In a clock's strike train one arbor turns once for each blow. The wheel on it drives the next arbor seven times as fast. That arbor's pinion has 8 leaves of module 0.3, involute at 20 degrees, with a profile shift of +0.4; its axis is 9.6 mm away. Our wheel sits on a 3.525 mm seat against a 6 mm shoulder. Measured from the shoulder's face, the pinion's leaves reach 1.8 mm on the wheel's side and 0.8 mm on the other. The train starts from rest and is stopped dead at every strike. The greatest torque on the wheel is 3 N mm. The room is dry, with some house dust. Plan for 300 a year.

Seven times eight leaves makes 56 teeth. At module 0.3 the pitch diameters are 16.8 and 2.4 mm, which fit the 9.6 mm between the axes. The pinion is shifted out by 0.4, so the wheel is shifted in by 0.4 and the distance stays.

The torque puts only 0.36 N on a tooth, so 1 mm brass is ample and lies wholly within the pinion's leaves. Low inertia matters more, because the train is stopped dead each time. Four windows lighten the wheel, leaving 1.4 mm spokes and 1.4 mm of rim under the roots.

The teeth are thinned by 0.018 mm for backlash. The blank is laser cut, its bore reamed to 3.5 mm for a press fit, and the teeth are hobbed.

CAD program (FreeCAD, mm):

```python
"""Gathering wheel."""

from math import acos, cos, degrees, pi, radians, sin, tan

import FreeCAD as App
import Part
from FreeCAD import Vector


def polar(r, angle):
    return Vector(r * cos(radians(angle)), r * sin(radians(angle)), 0)


WHEEL_BORE = 3.5
BACKLASH = 0.12
WHEEL_T = 1

module, count, shift = 0.3, 56, -0.4
pitch_d = module * count
tip_d = pitch_d + 2 * module * (1 + shift)


def teeth():
    """Involute teeth of 20 degrees, the first along x."""
    angle = radians(20)
    base, tip = pitch_d / 2 * cos(angle), tip_d / 2
    root = pitch_d / 2 - module * (1.25 - shift)
    middle = (root + tip) / 2

    def half(r):
        roll = acos(base / r)
        return degrees((pi / 2 + 2 * shift * tan(angle) - BACKLASH / 2) / count + tan(angle) - angle - tan(roll) + roll)

    pitch = 360 / count
    outline = []
    for i in range(count):
        at = pitch * i
        a, b = polar(root, at - half(root)), polar(tip, at - half(tip))
        c, d = polar(tip, at + half(tip)), polar(root, at + half(root))
        outline += [
            Part.Arc(a, polar(middle, at - half(middle)), b).toShape(),
            Part.LineSegment(b, c).toShape(),
            Part.Arc(c, polar(middle, at + half(middle)), d).toShape(),
            Part.LineSegment(d, polar(root, at + pitch - half(root))).toShape(),
        ]
    return Part.Face(Part.Wire(outline))


def crossings(rim):
    length = 2 * rim + 1
    ring = Part.makeCylinder(rim, WHEEL_T).cut(Part.makeCylinder(3.4, WHEEL_T))
    windows = ring.cut(
        Part.makeBox(length, 1.4, WHEEL_T, Vector(-length / 2, -0.7, 0))
    ).cut(
        Part.makeBox(1.4, length, WHEEL_T, Vector(-0.7, -length / 2, 0))
    )
    upright = [e for e in windows.Edges if e.BoundBox.ZLength > WHEEL_T / 2]
    return windows.makeFillet(0.5, upright)


result = (
    teeth()
    .extrude(Vector(0, 0, WHEEL_T))
    .cut(Part.makeCylinder(WHEEL_BORE / 2, WHEEL_T))
    .cut(crossings(tip_d / 2 - 2.1))
)
Part.show(result)
```
